An antenna mast is screwed on the back of an aircraft whose shell is 1.2 mm ASA. A branch or a hand may push the mast's top, 100 mm up, with 30 N. The shell alone would crack round the screws, so it needs backing from inside.

Datum: the centre line at the front face of the bulkhead behind the mast.

- Four M3 screws, 13 mm to each side, 5.0 and 32.9 mm ahead of the bulkhead. A 7 mm hole for a lead, 18.9 mm ahead. All lean 3° from square to the fuselage's axis.
- The shell across: level to 22 mm from the centre line, 5 mm lower at 38 and 23 mm lower at 55. It rises forward by about 1 in 16.
- The bulkhead can take load through glue.
- One per aircraft, 50 a year.

The push makes 3 N m at the foot, about 54 N in each screw of a pair 28 mm apart. The backing has to carry that to where the shell is stiff: the curved shoulders and the bulkhead.

So the plate is 92 mm wide, which takes it 46 mm to each side and down over the shoulders. It is 54 mm long, and ends a glue line short of the bulkhead, to which it is bonded. At 2.4 mm it makes the back three times as thick, and about nine times as strong in bending.

It must follow a double curve closely, with 0.15 mm for glue. Powder printing in PA12 gives that shape without a tool. The holes are 0.3 mm larger than the shell's, so a slight shift in bonding doesn't block a screw.

CAD program (CadQuery, mm):

```python
"""Mast doubler. It spreads a knock on the mast into the shoulders of the back and the rear frame, which is the bulkhead behind the mast.

x runs to port, y aft, and z up from the plane in which the two fuselage shells meet. The bulkhead's front face, the brief's datum, is at y = 250.5.
"""

import math
import cadquery as cq

CHINE_RISE, CHINE_Z = 3, -22  # the plane in which the two fuselage shells meet
SHELL = 1.2
BOND = 0.15
PLAY = 0.3
PLY = 3
M3_CLEAR = 3.4
HULL_ROWS = [(-420, 3, 2, 2, 3, 2), (-417, 11, 6, 8, 13, 8), (-408, 21, 13, 14, 26, 16), (-390, 34, 21, 22, 39, 26), (-365, 46, 32, 27, 49, 33),
             (-330, 60, 48, 33, 58, 40), (-280, 74, 72, 39, 68, 47), (-225, 83, 89, 43, 76, 53), (-135, 92, 96, 44, 87, 58), (-58, 96, 96, 43, 94, 61),
             (0, 97, 93, 42, 96, 62), (115, 98, 87, 40, 98, 62), (230, 95, 81, 38, 93, 57), (288, 90, 76, 37, 88, 53), (360, 78, 65, 34, 79, 45),
             (440, 63, 55, 31, 68, 36), (540, 48, 44, 27, 53, 28), (640, 38, 34, 25, 39, 23), (780, 31, 25, 22, 30, 21), (918, 24, 18, 19, 26, 19)]
NOSE_Y = HULL_ROWS[0][0]
SKIRT, DRAFT = 3, 0.06  # the body that is cut away inside runs on at least so far past that plane, at this slope
FRAME_Y = dict(nose=-352, battery=-160, front=-1, main=116.4, rear=252, tail=515)
DECK_Z = 71
MAST_Y = 227
MAST_SCREWS = (26, 28)
DOUBLER_W, DOUBLER_L, DOUBLER_T = 92, 54, 2.4  # inside the back, under the mast


def row_at(rows, at):
    """The row at that place, on curves that pass through the given rows and never overshoot them."""
    k = max([0] + [i for i in range(len(rows) - 1) if rows[i][0] <= at])
    rate = lambda i, c: (rows[i + 1][c] - rows[i][c]) / (rows[i + 1][0] - rows[i][0])

    def slope(i, c):
        p, q = rate(max(i - 1, 0), c), rate(min(i, len(rows) - 2), c)
        return 2 * p * q / (p + q) if p * q > 0 else 0

    h = rows[k + 1][0] - rows[k][0]
    t = (at - rows[k][0]) / h
    return [(1 + 2 * t) * (1 - t) ** 2 * rows[k][c] + t * (1 - t) ** 2 * h * slope(k, c) + t * t * (3 - 2 * t) * rows[k + 1][c] + t * t * (t - 1) * h * slope(k + 1, c)
            for c in range(1, len(rows[0]))]


def hull_half(y, side, inset=0.0):
    """Points (x, z) on the port half of the back (side 1) or belly (side -1), from the chine to the centre line, inset under the surface."""
    here, ahead = ((row[0], *(row[1:3] if side > 0 else row[3:])) for row in (row_at(HULL_ROWS, y), row_at(HULL_ROWS, y + 0.5)))
    wide, high, flat = (size - inset * share * math.hypot(1, (later - size) / 0.5) for size, later, share in zip(here, ahead, (1.08, 1, 0.6)))
    flat = min(flat, 0.85 * wide)
    lean = lambda share: (wide + (flat - wide) * share, high * (0.1 + 0.88 * share))
    net = [(wide, -0.1 * high), (wide, 0), lean(0), lean(0.3), lean(0.72), lean(1), (0.62 * flat, high), (0, high), (-0.62 * flat, high)]
    return [((a[0] + 4 * b[0] + c[0]) / 6, side * (a[1] + 4 * b[1] + c[1]) / 6) for a, b, c in zip(net, net[1:], net[2:])]


def hull_curve(y, side, inset=0.0, skirt=0.0):
    """The back or belly across the fuselage at y, from the port chine to the starboard one, with a skirt past the chine's plane."""
    half = hull_half(y, side, inset)
    half[0], rise = (half[0][0], 0), half[1][1]
    if skirt:
        deep = max(skirt, abs(rise))
        half = [(half[0][0] + DRAFT * deep, -side * deep), (half[0][0], rise / 20)] + half[1:]
    points = [cq.Vector(x, y, z) for x, z in half] + [cq.Vector(-x, y, z) for x, z in half[-2::-1]]
    out, rise = (half[1][0] - half[0][0]) * bool(skirt), half[1][1] - half[0][1]
    return cq.Edge.makeSpline(points, [cq.Vector(out, 0, rise), cq.Vector(out, 0, -rise)], parameters=list(range(len(points))), scale=False)


def stations(y0, y1):
    """Places for the fuselage's sections, closer together toward the nose."""
    places = [y0]
    while places[-1] < y1 or len(places) < 4:
        places.append(places[-1] + min(1 + 0.2 * (places[-1] - NOSE_Y), 20))
    return [y0 + (y - y0) * (y1 - y0) / (places[-1] - y0) for y in places]


def hull_side(side, y0, y1, inset=0.0, skirt=0.0):
    """What lies under the back or over the belly, as far as the chine's plane."""
    curves = [hull_curve(y, side, inset, skirt) for y in stations(y0, y1)]
    wires = [cq.Wire.assembleEdges([c, cq.Edge.makeLine(c.endPoint(), c.startPoint())]) for c in curves]
    return cq.Workplane(obj=cq.Solid.makeLoft(wires))


def mast_holes():
    """Holes through the back for the mast and its screws, square to the deck."""
    tilt = cq.Location((0, 0, 0), (1, 0, 0), -CHINE_RISE)
    top = cq.Plane(tilt * cq.Location((0, MAST_Y, DECK_Z - CHINE_Z + 1)))
    return (
        cq.Workplane(top)
        .circle((7 + PLAY) / 2)
        .rarray(*MAST_SCREWS, 2, 2)
        .circle((M3_CLEAR + PLAY) / 2)
        .extrude(-9)
    )


y1, inset = FRAME_Y["rear"] - PLY / 2 - BOND, SHELL + BOND
y0 = y1 - DOUBLER_L
doubler = (
    hull_side(1, y0 - 4, y1 + 4, inset)
    .cut(hull_side(1, y0 - 6, y1 + 6, inset + DOUBLER_T, SKIRT))
    .intersect(cq.Workplane("XY", origin=(0, y0, 0)).box(DOUBLER_W, DOUBLER_L, 120, centered=(True, False, False)))
    .cut(mast_holes())
)

result = doubler
```
